- Holds a motor lead against the belly of an inflated hull, and comes off by hand each time the craft is packed.
- The lead is two wires of 1.1 mm, side by side.
- Datum: the face of a hook-faced strip that is already on the belly. The strip is 22 mm wide and runs along the hull. The wires' centres lie 1.35 mm off that face, over its middle.
- The tabs sit 260 mm apart. Each bears about 0.02 N of lead.
- The lead must be able to slip lengthwise a little when the hull changes shape.
- 600 needed a year, three on each craft.

The tab is pressed on over a lead that is already laid, so it needs no threading and no tool. I use loop-faced webbing, 0.3 mm thick, which grips the hook strip and peels off again.

The strip is 22 mm wide, so the tab is 22 mm long across it. The middle is creased to an arch, 9 mm wide at its feet and 2.85 mm clear inside. The wires reach 1.9 mm above the strip, so they lie loose and can slip.

That leaves about 6 mm of flat leg on each side, after the creases. At a width of 12 mm the two legs give about 145 mm² of grip, ample for 0.02 N.

The model, in FreeCAD:

```python
"""Lead tab. Is pressed over the tail lead once that is laid, and peels off again."""

import math
import FreeCAD as App
import Part
from FreeCAD import Vector

WEBBING, FOLD_R = 0.3, 1
LEAD_TAB = (22, 12, 4.5, 3)


def loop_line(size, radius):
    """Middle line of a webbing loop whose legs lie on a skin of that radius."""
    length, width, span, height = size
    middle = (span + length / 2) / 2
    leg = lambda x: WEBBING / 2 + middle * (middle / 2 - x) / radius
    half = [(length / 2, leg(length / 2)), (span, leg(span)), (span - height, height)]
    return [(-x, z) for x, z in half] + half[::-1]


def left(direction):
    """Direction turned a quarter to the left in the XZ plane."""
    return Vector(-direction.z, 0, direction.x)


def side_edges(points, radius, offset):
    """Edges beside a middle line with rounded corners, offset to its left."""
    edges = []
    start = points[0] + left((points[1] - points[0]).normalize()) * offset
    for before, corner, after in zip(points, points[1:], points[2:]):
        a = (corner - before).normalize()
        b = (after - corner).normalize()
        turn = 1 if a.x * b.z - a.z * b.x > 0 else -1
        setback = radius * math.tan(a.getAngle(b) / 2)
        centre = corner - a * setback + left(a) * (turn * radius)
        r = radius - turn * offset
        arc_start = centre - left(a) * (turn * r)
        arc_middle = centre + (corner - centre).normalize() * r
        arc_end = centre - left(b) * (turn * r)
        edges.append(Part.LineSegment(start, arc_start).toShape())
        edges.append(Part.Arc(arc_start, arc_middle, arc_end).toShape())
        start = arc_end
    end = points[-1] + left((points[-1] - points[-2]).normalize()) * offset
    edges.append(Part.LineSegment(start, end).toShape())
    return edges


LEAD_TAB_LINE = loop_line(LEAD_TAB, math.inf)
line = LEAD_TAB_LINE
width = LEAD_TAB[1]
thickness = WEBBING

points = [Vector(x, -width / 2, z) for x, z in line]
upper = side_edges(points, FOLD_R + thickness / 2, thickness / 2)
lower = side_edges(points, FOLD_R + thickness / 2, -thickness / 2)
ends = [
    Part.LineSegment(upper[i].Vertexes[i].Point, lower[i].Vertexes[i].Point).toShape()
    for i in (0, -1)
]
profile = Part.Wire(Part.sortEdges(upper + lower + ends)[0])
strip = Part.Face(profile).extrude(Vector(0, width, 0))

result = strip
Part.show(result)
```
